The winch of a panel hoist must hold its load by itself, and this cam presses a friction block against the inside of a drum so that a drum trying to run back jams it. From the drum's axis, the drum's inner face is at 59.5 mm, the cam's 12 mm pivot pin at 28 mm, and a fixed shaft of 28 mm diameter stands in the centre; the block is 23 mm wide round the drum, 22 mm long along it and 7.5 mm high, with a friction of about 0.4, and an 8 mm lever joins the cam's outer face. The load drags at the drum's face with up to 420 N, the cam must never flip through, even with the block lost, and it works dry, in dust, in 3,000 hoists a year.

The offset between block and pin makes the brake. I place the block's middle 14° round from the pin, so the line from pin to contact leans 12° from the radius. It then wedges at any friction above tan 12° = 0.21, about half of what the block offers. As the parts give, the need rises to about 0.24, and the block is pressed with 420 / 0.24 = 1.75 kN.

The cam is cut from 25 mm mild steel plate, so the block is backed over its full length and the pin sees only 1,750 / (12 x 25) = 6 MPa.

Two lips, 2 mm high, key the block against the drag. They also guard against its loss: the outer corner of one lies 35 mm from the pin, while the drum leaves only 31.5 mm at dead centre, so the bare cam can't pass.

The flat back lies 10.5 mm behind the pin's centre and meets the shaft after 15° of lift. The pin's bore is drilled and stays free of paint.

The part in CadQuery (millimetres):

```python
"""Brake cam. About the drum's axis. Two lips key the lining; even bare they are too long to pass dead centre. Lifted, its back meets the shaft."""

import math
import cadquery as cq


def sin(angle):
    return math.sin(math.radians(angle))


def cos(angle):
    return math.cos(math.radians(angle))


def polar(radius, angle):
    return cq.Vector(radius * cos(angle), radius * sin(angle))


DRUM_D = 125
DRUM_T = 3
CAM_R = 28
CAM_LEAD = 14
CAM_L = 25
CAM_HOLE = 12
CAM_BACK = 10.5
CAM_LIP = 2
LINING_W = 23
LINING_T = 7.5
LINING_PRESS = 0.04
LINING_R = DRUM_D / 2 - DRUM_T + LINING_PRESS

pin, floor, jaw = polar(CAM_R, CAM_LEAD), LINING_R - LINING_T, LINING_W / 2 + 0.1
back, lip = pin.x - CAM_BACK, [(floor, jaw), (floor + CAM_LIP, jaw), (floor + CAM_LIP, jaw + 4)]
corners = [*lip, (pin.x, pin.y + 13), (back, pin.y + 8), (back, -10), *[(x, -y) for x, y in reversed(lip)]]

result = (
    cq.Workplane("XY")
    .polyline(corners)
    .close()
    .moveTo(pin.x, pin.y)
    .circle(CAM_HOLE / 2)
    .extrude(CAM_L)
)
```
